This part joins a bag gripper to the drum under a robot's wrist. Every gram of it comes off the payload.

Datum: the drum's axis and lower face.
- The drum is 160 mm h8 outside and must centre the gripper. It has six M10 threads on a 125 mm circle from 30°, a radial slot for a 10 mm dowel at 190°, and an 80 mm bore 12 mm deep.
- Below hangs a press cylinder with four M8 threads, 46.5 mm apart in a square.
- Two blocks, 30 mm thick, carry the rest of the gripper. They lie across y = ±135 mm and each has M8 threads at x = ±44 and ±92 mm.
- Gripper and bag weigh 120 kg. In a hard stop they pull with 4 kN, half on each block.
- The gripper is changed on site with hand tools. 400 a year.

A flat plate links all three neighbours, and aluminium 6061-T6 keeps it to about 2.3 kg. It is sawn from 15 mm plate. The recess is milled, and all holes are drilled in a jig located from it.

The recess is 160 mm across and 3 mm deep. It fits round the drum and does the centring. The reamed 10 mm hole holds a dowel that only fixes the angle.

The plate is 210 x 300 mm. Its ends are flush with the outer faces of the two blocks, and its width leaves 13 mm beyond the outer M8 screws.

Under the recess 12 mm is left. Each block pulls with 2 kN, 72.5 mm beyond the nearest drum screw. That gives 145,000 / (199 x 12² / 6) = 30 MPa across the hole there, against a yield of about 240.

The press cylinder's screws go in from above, and their heads stand inside the drum's 80 mm bore.

The model, in FreeCAD:

```python
"""Mounting plate."""

import math
import FreeCAD as App
import Part
from FreeCAD import Vector

LEAD = 0.6                      # lead-in chamfers
CLEAR = {3: 3.4, 4: 4.5, 5: 5.5, 6: 6.6, 8: 9, 10: 11, 12: 13.5, 16: 17.5, 20: 22}


def spread(count, first=0):
    return [first + 360 * k / count for k in range(count)]


def polar(r, angle):
    return r * math.cos(math.radians(angle)), r * math.sin(math.radians(angle))


def circle(pcd, angles):
    return [polar(pcd / 2, a) for a in angles]


def drilled(p, d):
    return Part.makeCylinder(d / 2, MOUNT_RIM + MOUNT_T + 2, Vector(*p, -MOUNT_T - 1))


FLANGE_D = 160
FLANGE_PCD = 125
FLANGE_SCREWS = circle(FLANGE_PCD, spread(6, 30))
UNION_TURN = 20
MOUNT_DOWEL = polar(FLANGE_PCD / 2, 210 - UNION_TURN)
MOUNT_W, MOUNT_L, MOUNT_T, MOUNT_RIM = 210, 300, 12, 3      # the rim stands round a recess that centres on the drum's 160 h8
BLOCK_Y = 135
BLOCK_SCREW_X = (-92, -44, 44, 92)
PRESS_MOUNT = [(x, y) for x in (-23.25, 23.25) for y in (-23.25, 23.25)]       # ISO 15552, bore 50
BLOCK_SCREWS = [(x, y) for x in BLOCK_SCREW_X for y in (-BLOCK_Y, BLOCK_Y)]

plate = Part.makeBox(MOUNT_W, MOUNT_L, MOUNT_RIM + MOUNT_T, Vector(-MOUNT_W / 2, -MOUNT_L / 2, -MOUNT_T))
plate = plate.cut(Part.makeCylinder(FLANGE_D / 2, MOUNT_RIM + 1))
plate = plate.cut(Part.makeCone(FLANGE_D / 2, FLANGE_D / 2 + 2 * LEAD, 2 * LEAD, Vector(0, 0, MOUNT_RIM - LEAD)))

holes = [drilled(MOUNT_DOWEL, 10),
         *[drilled(p, CLEAR[10]) for p in FLANGE_SCREWS],
         *[drilled(p, CLEAR[8]) for p in PRESS_MOUNT + BLOCK_SCREWS]]

result = plate.cut(holes)
Part.show(result)
```
